Design a suction pool cleaner's body. The tube's axis leans 45° to the rear and crosses the foot's axis 35 mm above the floor; s runs along it from there.

- Soft foot: grips a level flange, 135 x 125 mm, centred at height 31.5, in a 3.4 mm groove.
- Tube unit: turns on a 40.2 mm spigot below s = 22.5, whose soft lip wipes a seat at s = -0.3; its barrel is 55.2 mm across and enters from above.
- Locking collar: rests at s = 204. Its two opposed lugs, 61 mm across and 8 wide, lie at s = 190.2 to 194.2, with 2 mm points below, and lock by a 28° turn. Two sprung noses at the same height, 59.6 mm across and 79° anticlockwise of the lugs seen from above, click into the ring at both ends of the turn.
- Ballast ring, 97 mm across and 5 thick, under the flange; notches 15.6 mm wide, front and rear, reach in to 43.35 mm from the foot's axis.
- Four foam floats, 118 cm³ in all, above the ballast, each under a welded ASA cover 1.8 mm thick.
- Rear guard arm: its slot, 3.3 x 12.3 mm, at s = 178.5 and 96 mm behind the axis, pulls up the tube with about 30 N. Two hooks hold it under the edges of the rear band, 37 to 52 mm behind the axis, and a sprung tongue snaps onto a catch at height 60.5.
- Loads at the collar: 100 N up the tube, 150 N down, 5 N m.
- Sun, chlorinated water; 20,000 a year.

One ASA moulding holds socket and ring in line. It parts on the middle plane, and two cores along the tube form the bores, so faces have 0.6° of draft.

The socket's bore is 40.8 mm for the spigot. The ring, 65 mm across from s = 164 to 204, has a 57.2 mm bore: 1 mm clear of the barrel all round, so that a side pull does not make it rub. Two grooves let the lugs down into slots. Both slots open toward the same side, so that one mould half can form them.

Two loops of 3.2 mm band tie ring to flange, with 3 mm webs on the middle plane. Each loop has a pocket on either side of a 2.5 mm floor for the floats.

The flange is 3.7 mm thick at the middle, so the foot's lips press on it; its edge is chamfered for fitting them. Two tabs, 3 x 12 mm, are heat-staked over the ballast. A spur of the same section takes the arm's pull.

The part in build123d (millimetres):

```python
"""Frame."""

import functools
import math
from collections import namedtuple
from build123d import *

LEAN = 45
AXIS_Z = 35  # where the tube's axis crosses the foot's
SIN = math.sin(math.radians(LEAN))
TUBE = Plane((0, 0, AXIS_Z), x_dir=(SIN, 0, -SIN), z_dir=(SIN, 0, SIN))
DRAFT = 0.6
SLOPE = math.tan(math.radians(DRAFT))
PLAY = 0.3  # running clearance between mouldings
FOOT_WALL = 2.4
RIM_Z0 = 27.5
RIM_Z1 = 35.5
RIM = [(-66, 25, 7), (-26, 65, 7), (28, 65, 7), (53, 48, 7), (55, 37, 2), (74, 35, 7)]
BAND, WEB, FLOOR, EDGE_R, BEND_R = 3.2, 3, 2.5, 1, 7
PLATE_Z, PLATE_T, PLATE_CHAMFER = (RIM_Z0 + RIM_Z1) / 2, 3.7, 0.6
FRONT_X, TOP_Z, CHIN_Z, FRONT_POST_X = -76, 185.5, 41.5, -42
REAR_X, BELLY_Z, REAR_POST_X, BACK_S = 193, 42.5, 56, 198
JAW_Z = 65
SOCKET_R, SOCKET_S = 22.5, 21
SOCKET_BLEND, RING_BLEND = 2, 1.2  # into the flange, and into the top band
SOCKET_BORE_R, MOUTH_R, THROAT_R = 20.4, 14, 19.4
RING_R, RING_S0, RING_S1 = 32.5, 164, 204
RING_BORE_R = 28.6  # clears the tube unit's barrel by 1, so that a side pull on the hose doesn't make it rub
GUSSET_S, SPINE_N = 17, -67
TOP_RIB = [(-8, TOP_Z - 1), (107, 199), (109, 198), (118, 199)]
MARK_FIELD = [(82, 187.5), (101, 187.5), (109, 196), (89, 194.5)]  # sunk field of the lock mark
SLOTS = [(-49, -32, 83, 9), (-52, -19, 70, 10.5), (-56, -32.5, 56.5, 8), (149, 174, 125, 11), (162.5, 186, 112, 10)]  # x0, x1, z, height
SPUR_S, SPUR_T, SPUR_N, SPUR_HALF = 177, 3, (-90, -101.5), 6  # holds the arm's lower end
CATCH_X, CATCH_Z, CATCH_HALF = REAR_X + 1.5, 60.5, 5  # the arm's tongue snaps onto it and stands there as a strut
CATCH_CHAMFER = (CATCH_X, CATCH_Z - 1), (CATCH_X + 1 - BAND, CATCH_Z - BAND)
Pocket = namedtuple("Pocket", "way corner inner outer half taper")  # half width = half - taper x distance from the axis
FRONT = Pocket(1, (FRONT_X, TOP_Z), 76.5, 115.6, 30.5, 0.105)
REAR = Pocket(-1, (REAR_X, BELLY_Z), 85, 113.5, 27, 0.085)
COVER_T = 1.8
COVER_INSET = 2.2
WELD_H = 0.35
BALLAST_T = 5
BALLAST_SEAT = 0.4
BALLAST_Z = PLATE_Z - PLATE_T / 2 - BALLAST_SEAT - BALLAST_T
SEAT_RIB_X, SEAT_RIB_T, SEAT_RIB_HALF = 39, 2, 26
STAKE_X = 45
STAKE_T = 3
STAKE_W = 12
STAKE_HEAD = (7, 16, 1.4)
LUG_S0, LUG_S1, LUG_R, LUG_HALF = 190.2, 194.2, 30.5, 4
LUG_POINT = 2
FLARE = 1.5
LOCK_TURN, LOCK_FLOOR = 28, 25.8
DETENTS, NOSE_ANGLE, NOSE_TIP = (0, 180), 79, 29.8  # two opposed, so that the collar's play costs them no bite
NOSE_FLANKS = (20, 62)  # the easy flank leads while locking, the steep one holds the lock
HOOK_N = (-37, -52)
PILOT_R = RING_BORE_R + 0.1


def at(s, n):
    """x and z of a place given along and across the tube."""
    return (s - n) * SIN, AXIS_Z + (s + n) * SIN


def along(x, z):
    return (x + z - AXIS_Z) * SIN


def across(x, z):
    return (z - AXIS_Z - x) * SIN


def on_x(x, n):
    return x, AXIS_Z + x + n / SIN


def on_z(z, n):
    return z - AXIS_Z - n / SIN, z


def on_s(s, x=None, z=None):
    total = sum(at(s, 0))
    return (x, total - x) if z is None else (total - z, z)


def outline(points, plane=Plane.XZ):
    """A sketch through the points; a third number rounds that corner."""
    with BuildSketch() as sketch:
        corners = [p[:2] for p in points]
        turn = sum(a[0] * b[1] - a[1] * b[0] for a, b in zip(corners, corners[1:] + corners[:1]))
        Polygon(*(corners if turn > 0 else corners[::-1]), align=None)
        for p in points:
            if len(p) > 2:
                fillet(sketch.vertices().sort_by_distance((*p[:2], 0))[0], p[2])
    return plane * sketch.sketch


def both_sides(half):
    return half + [(x, -y, *r) for x, y, *r in reversed(half)]


def level(z):
    return Plane.XY.offset(z)


def half_width(pocket, distance):
    return pocket.half - pocket.taper * distance


def pocket_plane(pocket):
    """u along the tube from the pocket's middle, v away from the tube, w toward the near side."""
    x, z = at(along(*pocket.corner), 0)
    return Plane((x, 0, z), x_dir=TUBE.z_dir * pocket.way, z_dir=(0, -1, 0))


def field(pocket, inset, radius=None):
    """Corners (u, v) of the pocket's trapezoid, so far inside its walls' outer faces."""
    reach = abs(across(*pocket.corner)) - inset / SIN
    low, high = pocket.inner + inset, pocket.outer - inset
    corners = [(low - reach, low), (reach - low, low), (reach - high, high), (high - reach, high)]
    return [(*c, radius) for c in corners] if radius else corners


def wedge(pocket, low, high):
    """What lies between two planes parallel to the pocket's sloping side."""
    with BuildPart() as part:
        extrude(outline([(v, half_width(pocket, v) + w) for v, w in ((0, low), (130, low), (130, high), (0, high))], Plane.YZ), 300, both=True)
    return part.part


def rim_plan(inset, z):
    with BuildSketch(level(z)) as plan:
        add(outline(both_sides(RIM), Plane.XY))
        if inset:
            offset(amount=-inset)
    return plan.sketch


def flange(squeeze=0.0):
    """The frame's flange, which its draft thins toward both sides; less the squeeze, the foot pad's groove."""
    with BuildPart() as part:
        extrude(rim_plan(FOOT_WALL + squeeze, PLATE_Z), PLATE_T, both=True)
        thick = PLATE_T / 2 - squeeze
        thin = thick - 70 * SLOPE * 0.9
        extrude(outline([(0, PLATE_Z + thick), (70, PLATE_Z + thin), (70, PLATE_Z - thin), (0, PLATE_Z - thick), (-70, PLATE_Z - thin), (-70, PLATE_Z + thin)], Plane.YZ), 90, both=True, mode=Mode.INTERSECT)
    return part.part


def band_outline(pocket):
    """The front or rear loop of the frame, its pocket still full."""
    inner_r, mitre = BEND_R - BAND, BAND * math.tan(math.radians(LEAN / 2))
    if pocket is FRONT:
        x, z = FRONT_X + BAND, TOP_Z - BAND
        chin, end = FRONT_X + JAW_Z - CHIN_Z, on_s(RING_S1 - 1.5, z=TOP_Z)[0]
        return [(FRONT_POST_X, PLATE_Z), (FRONT_POST_X, CHIN_Z, 1), (chin, CHIN_Z, BEND_R), (FRONT_X, JAW_Z, BEND_R), (*on_x(FRONT_X, FRONT.outer), BEND_R), (*on_z(TOP_Z, FRONT.outer), BEND_R),
                (end, TOP_Z), (end, z), (*on_z(z, FRONT.inner), 0.6), (*on_x(x, FRONT.inner), 0.6), (x, JAW_Z + mitre, inner_r), (chin + mitre, CHIN_Z + BAND, inner_r),
                (FRONT_POST_X + BAND, CHIN_Z + BAND, 3), (FRONT_POST_X + BAND, PLATE_Z)]
    x, z = REAR_X - BAND, BELLY_Z + BAND
    return [(REAR_POST_X, PLATE_Z), (REAR_POST_X, BELLY_Z, 1), (*on_z(BELLY_Z, -REAR.outer), BEND_R), (*on_x(REAR_X, -REAR.outer), BEND_R), (*on_s(BACK_S, x=REAR_X), BEND_R),
            at(BACK_S, -12), at(BACK_S - BAND, -12), (*on_s(BACK_S - BAND, x=x), inner_r), (*on_x(x, -REAR.inner), 0.6), (*on_z(z, -REAR.inner), 0.6), (REAR_POST_X - BAND, z, 3), (REAR_POST_X - BAND, PLATE_Z)]


def half_loop(pocket):
    """The near half of a loop: it narrows away from the tube, and has a pocket with a rebate for its cover."""
    plane = pocket_plane(pocket)
    mouth = half_width(pocket, pocket.inner)
    with BuildPart() as rebate:
        extrude(outline(field(pocket, COVER_INSET, 0.8), Plane.XY), pocket.half)
        add(wedge(pocket, -COVER_T - WELD_H, 5), mode=Mode.INTERSECT)
    with BuildPart() as loop:
        extrude(outline(band_outline(pocket)), pocket.half)
        draft(loop.faces().filter_by(lambda f: abs(f.normal_at().Y) < 0.5), Plane.XZ, DRAFT)
        add(plane * wedge(pocket, 0, 30), mode=Mode.SUBTRACT)
        side = loop.faces().filter_by(GeomType.PLANE).filter_by(lambda f: -0.9999 < f.normal_at().Y < -0.9).sort_by(SortBy.AREA)[-1]
        fillet(side.edges(), EDGE_R)
        extrude(outline(field(pocket, BAND), plane.offset(mouth)), FLOOR / 2 - mouth, taper=DRAFT, mode=Mode.SUBTRACT)
        add(plane * rebate.part, mode=Mode.SUBTRACT)
    return loop.part


def nose(tip, turn=0):
    """The lopsided V of a detent, and of its grooves."""
    root = PILOT_R - 0.4
    easy, steep = [(tip - root) / math.tan(math.radians(flank)) for flank in NOSE_FLANKS]
    return outline([(root, -easy), (tip, 0, 0.3), (root, steep)], Plane.XY.rotated((0, 0, NOSE_ANGLE + turn)))


def ring_bore(s):
    return RING_BORE_R + (s - RING_S0) * SLOPE


@functools.cache
def upper_core():
    """The bores of ring and socket, with the grooves for the collar's lugs and detents; along z."""
    top, seat, floor = RING_S1 + 1, -PLAY, LUG_S0 - LUG_POINT - PLAY
    with BuildPart() as grooves:
        half = LUG_HALF + PLAY
        flank = [(half, floor), (half + 0.15, RING_S1 - 2 * FLARE), (half + 0.15 + FLARE, RING_S1), (half + 0.2 + FLARE, top)]
        extrude(outline(flank + [(-y, s) for y, s in reversed(flank)], Plane.YZ.rotated((0, 0, LOCK_TURN))), RING_R, both=True)
        revolve(outline([(0, floor), (LUG_R + PLAY, floor), (LUG_R + PLAY + 0.2, top), (0, top)]), Axis.Z, mode=Mode.INTERSECT)
    with BuildPart() as core:
        revolve(outline([(0, seat - 1.5), (MOUTH_R, seat - 1.5), (MOUTH_R, seat), (SOCKET_BORE_R - 0.1, seat), (SOCKET_BORE_R + 0.12, SOCKET_S - 1), (SOCKET_BORE_R + 0.8, SOCKET_S), (SOCKET_BORE_R + 0.8, SOCKET_S + 0.5),
                         (SOCKET_BORE_R + 3, RING_S0 - 12), (ring_bore(RING_S0 - 12), RING_S0 - 12), (ring_bore(RING_S1 - 0.6), RING_S1 - 0.6), (ring_bore(RING_S1) + 1.6, top), (0, top)]), Axis.Z)
        add(grooves.part)
        with BuildSketch(level(top)):
            for side in DETENTS:
                for turn in (0, LOCK_TURN):
                    add(nose(NOSE_TIP + PLAY + 0.1, side + turn))
        extrude(amount=LUG_S0 - PLAY - top, taper=DRAFT)
    return core.part


@functools.cache
def lower_core(length=45):
    """The throat below the socket's seat; along z."""
    with BuildPart() as core:
        seat = -PLAY - BAND
        revolve(outline([(0, seat + 1.7), (MOUTH_R, seat + 1.7), (MOUTH_R + 1.7, seat), (THROAT_R, seat, 1), (THROAT_R + length * SLOPE, seat - length), (0, seat - length)]), Axis.Z)
    return core.part


@functools.cache
def lock_slots():
    """The two slots that the lugs turn into, both open to the far side; along z."""
    floor, roof, wall = LUG_S0 - LUG_POINT - PLAY, LUG_S1 + PLAY, LUG_R + 0.2
    entry, window = (LUG_R + 0.5) * math.sin(math.radians(LOCK_TURN + 4)), LUG_HALF + 2
    with BuildPart() as slots:
        with BuildSketch(level(roof)):
            Circle(wall)
            add(outline([(-wall, 0), (wall, 0), (wall + 0.1, window), (RING_R, window), (RING_R, RING_R), (-RING_R, RING_R), (-RING_R, window), (-wall - 0.1, window)], Plane.XY))
            with BuildSketch(mode=Mode.PRIVATE) as reach:
                Polygon((LOCK_FLOOR, -LUG_HALF), (RING_R, -LUG_HALF), (RING_R, RING_R), (LOCK_FLOOR - 0.4, RING_R), align=None)
                Polygon((-LOCK_FLOOR, -entry), (-LOCK_FLOOR + 0.5, RING_R), (-RING_R, RING_R), (-RING_R, -entry), align=None)
            add(reach.sketch, mode=Mode.INTERSECT)
        extrude(amount=floor - 1 - roof)
        # their floor falls toward the far side, for draft
        extrude(outline([(-RING_R, floor + 0.1), (RING_R, floor + 0.1 - 2 * RING_R * SLOPE), (RING_R, floor - 2), (-RING_R, floor - 2)], Plane.YZ), RING_R, both=True, mode=Mode.SUBTRACT)
    return slots.part


@functools.cache
def make_frame(staked=True):
    """One moulding: flange, socket, two loops and ring. Two tabs under the flange are heat-staked over the ballast."""
    with BuildPart() as plate:
        add(flange())
        # the foot pad's lips are worked over a chamfered edge
        chamfer([e for e in plate.edges() if abs(e.center().Y) > 1 and abs(e.tangent_at().Z) < 0.5], PLATE_CHAMFER)
    with BuildPart() as socket:
        with BuildPart(mode=Mode.PRIVATE) as pipe:
            revolve(outline([(0, -45), (SOCKET_R, -45), (SOCKET_R, SOCKET_S, 0.6), (0, SOCKET_S)]), Axis.Z)
        add(TUBE * pipe.part)
        seat = -PLAY - BAND
        extrude(outline([(-90, PLATE_Z), on_s(seat, z=PLATE_Z), at(seat, -50), (0, -40), (-90, -40)]), 2 * SOCKET_R, both=True, mode=Mode.SUBTRACT)
        add(plate.part)
        fillet([e for e in socket.edges().filter_by(GeomType.ELLIPSE) if e.center().Z > PLATE_Z and e.length > SOCKET_R], SOCKET_BLEND)
    with BuildPart() as ring:
        revolve(outline([(0, RING_S0 - 1.4), (RING_R, RING_S0 + 0.2, 1), (RING_R, RING_S1, 1), (0, RING_S1)]), Axis.Z)
    with BuildPart() as bumper:
        add(half_loop(FRONT))
        mirror(about=Plane.XZ)
        add(TUBE * ring.part)
        fillet([e for e in bumper.edges().filter_by(GeomType.ELLIPSE) if abs(e.center().Z - TOP_Z) < 0.4 and e.length > RING_R], RING_BLEND)
    with BuildPart() as ledge:  # a square edge on the rear band for the arm's hook
        extrude(outline([at(s, n) for s, n in ((BACK_S - BAND + 0.1, HOOK_N[0]), (BACK_S - BAND + 0.1, HOOK_N[1]), (BACK_S - 1, HOOK_N[1]), (BACK_S - 1, HOOK_N[0]))]), REAR.half)
        add(pocket_plane(REAR) * wedge(REAR, 0, 30), mode=Mode.SUBTRACT)
        add(pocket_plane(REAR) * wedge(REAR, -40, -2.5), mode=Mode.SUBTRACT)
    with BuildPart() as half:
        add(half_loop(REAR))
        add(ledge.part)
        # webs on the middle plane: gusset, top rib and spine
        extrude(outline([at(GUSSET_S, SOCKET_R - 1), at(GUSSET_S, FRONT.inner + 1), on_x(FRONT_X + 2, FRONT.inner + 1), (FRONT_X + 2, JAW_Z), (-51, CHIN_Z + 1.5), (FRONT_POST_X + 1.5, CHIN_Z + 1.5), (FRONT_POST_X + 1.5, PLATE_Z),
                         on_z(PLATE_Z, SOCKET_R - 1)]), WEB / 2)
        extrude(outline([*TOP_RIB, at(RING_S1 - 3, RING_R - 1), on_z(TOP_Z - 1, RING_R - 1)]), WEB / 2)
        extrude(outline([(REAR_POST_X - 1, BELLY_Z + 2), (REAR_POST_X - 1, BELLY_Z + BAND + 0.3), (*at(95.5, SPINE_N), 10), (*at(RING_S0, SPINE_N), 18), at(RING_S0, 1 - RING_R), at(BACK_S - 1, 1 - RING_R),
                         (*on_s(BACK_S - 1, x=REAR_X - 1.5), 5), on_x(REAR_X - 1.5, -REAR.inner - 1), on_z(BELLY_Z + 2, -REAR.inner - 1)]), WEB / 2)
        with BuildSketch(Plane.XZ):
            for x0, x1, z, height in SLOTS:
                with Locations(((x0 + x1) / 2, z)):
                    SlotOverall(x1 - x0, height)
        extrude(amount=WEB / 2, mode=Mode.SUBTRACT)
        extrude(outline(MARK_FIELD, Plane.XZ.offset(WEB / 2)), -0.4, mode=Mode.SUBTRACT)
        # spur and catch for the arm
        (root, tip), top = SPUR_N, SPUR_S + SPUR_T
        extrude(outline([at(SPUR_S, root - SPUR_T), (*at(SPUR_S, tip), 1), (*at(top, tip), 1), at(top, root)]), SPUR_HALF, taper=DRAFT)
        extrude(outline([on_z(CATCH_Z, 1 - REAR.outer), (CATCH_X, CATCH_Z), *CATCH_CHAMFER, on_z(CATCH_Z - BAND, 1 - REAR.outer)]), CATCH_HALF, taper=DRAFT)
        # two seat ribs and two tabs for the ballast
        seat, (head_x, head_y, head_t) = BALLAST_Z + BALLAST_T, STAKE_HEAD
        tip = BALLAST_Z - (head_t if staked else head_x * head_y * head_t / (STAKE_T * STAKE_W))
        for side in (-1, 1):
            x, t = side * SEAT_RIB_X, SEAT_RIB_T / 2
            extrude(outline([(x - t, 0), (x - t + 0.3, -SEAT_RIB_HALF), (x + t - 0.3, -SEAT_RIB_HALF), (x + t, 0)], level(seat)), PLATE_Z - seat)
            x, t = side * STAKE_X, STAKE_T / 2
            extrude(outline([(x - t, PLATE_Z), (x - t, tip), (x + t, tip), (x + t, PLATE_Z)]), STAKE_W / 2, taper=DRAFT)
            if staked:
                with Locations((x - side * 0.5, 0, tip)):
                    Box(head_x, head_y / 2, head_t, align=(Align.CENTER, Align.MAX, Align.MIN))
    with BuildPart() as frame:
        add(half.part)
        mirror(about=Plane.XZ)
        add(bumper.part)
        add(socket.part)
        for void in (upper_core(), lower_core(), lock_slots()):
            add(TUBE * void, mode=Mode.SUBTRACT)
    return frame.part


result = make_frame()
```
